We need 300 covers a year to close the outer end of a bearing hub on a robot's cast-iron link, where no shaft seal is fitted. The hub's face is 146 mm across and is the datum; its bore is 99.96 mm with a 1 mm lead-in. Inside, a clamping disc of 84 mm diameter, which doesn't turn with the hub, ends 6 mm below the face, and its 18 mm screw head stands 6 mm above it. The bearing itself begins 24 mm below the face. The cover turns with the hub, keeps grease in and dust out, carries no working load, and must come off again when the bearing is adjusted.

A press fit holds and seals without screws in the hub's narrow rim. The spigot is ground to 100.03 mm, so it has 0.07 mm of interference, and C45 steel expands almost as the iron does, which keeps that fit warm or cold. It is 10 mm long and ends 14 mm short of the bearing.

The cover is turned from bar, with spigot and hollow in one set-up. The 90 mm hollow clears the still disc by 3 mm all round. Its roof lies 20 mm above the hub's face, 14 mm over the screw head, and is 6 mm thick.

The head is 136 mm across, so it stays within the hub's face. Next to that face it steps down to 128 mm over 1.5 mm of height. The step leaves a slot for a lever, so the cover can be taken off without marking its seat.

The model, in build123d:

```python
"""Link cover."""

from typing import NamedTuple
from build123d import *

TIGHT = 0.04  # interference of a bearing's rings


class Pivot(NamedTuple):
    """Sizes of a joint with two taper roller bearings. Only od, the nominal bore of the hub, is used here: the other sizes are those of another joint with the same bearing, not of this hub."""
    bearing: str
    bore: float
    od: float
    width: float
    land: float  # the pin in the lugs and under the seals
    seal: float  # width of a seal
    ring: float  # thickness of a snap ring
    shoulder: float  # its inside diameter, clear of the cage
    cup: float  # z of a cup's back; each cage needs 4 mm behind it
    eye: float  # z of the eye's face
    near: float  # z of the face under the pin's flange
    far: float  # -z of the face under the cap
    flange: float
    pcd: float
    draw: float  # length of the M12 screw that draws the cap in

    @property
    def cone(self):
        return self.cup + self.width

    @property
    def slot(self):
        return self.eye + 4

    @property
    def rings(self):
        return sorted({self.cup - self.ring, -self.cup})


ELBOW_PIVOT = Pivot("32914", 70, 100, 20, 85, 9, 3, 91, 5, 37, 118, 0, 130, 108, 140)
HOOD_TOP = 6
LINK_COVER = (136, 26, 10)  # diameter, height, spigot
EDGE = 0.8  # chamfer on square outer corners whose sides are both longer than 1.8 mm
ROOT_RADIUS = 0.5  # of the inside corners listed in roots; this cover has none
PRESS = 0.07  # interference of the ground spigot in the hub's bore


def chamfered(section):
    points = []
    for a, b, c in zip(section[-1:] + section[:-1], section, section[1:] + section[:1]):
        u, v = Vector((b[0] - a[0]) / 2, b[1] - a[1]), Vector((c[0] - b[0]) / 2, c[1] - b[1])
        if b[0] and u.normalized().cross(v.normalized()).Z > 0.99 and min(u.length, v.length) > 1.8:
            u, v = u.normalized() * EDGE, v.normalized() * EDGE
            points += [(b[0] - 2 * u.X, b[1] - u.Y), (b[0] + 2 * v.X, b[1] + v.Y)]
        else:
            points.append(b)
    return points


LINK_SPIGOT = ELBOW_PIVOT.od - TIGHT + PRESS
LINK_COVER_SECTION = [(0, LINK_COVER[1] - HOOD_TOP), (ELBOW_PIVOT.od - 10, LINK_COVER[1] - HOOD_TOP), (ELBOW_PIVOT.od - 10, -LINK_COVER[2]), (LINK_SPIGOT, -LINK_COVER[2]), (LINK_SPIGOT, 0),
                      (LINK_COVER[0] - 8, 0), (LINK_COVER[0] - 8, 1.5), (LINK_COVER[0], 1.5),  # a step to lever it off
                      (LINK_COVER[0], LINK_COVER[1] - 2), (LINK_COVER[0] - 4, LINK_COVER[1]), (0, LINK_COVER[1])]
section = LINK_COVER_SECTION
features = ()
roots = ()

with BuildPart() as piece:
    with BuildSketch(Plane.XZ) as half:
        Polygon(*[(d / 2, z) for d, z in chamfered(section)], align=None)
        if roots:
            fillet([half.vertices().sort_by_distance((d / 2, z))[0] for d, z in roots], ROOT_RADIUS)
    revolve(axis=Axis.Z)
    for feature in features:
        add(feature.tools(), mode=Mode.SUBTRACT)

result = piece.part
```
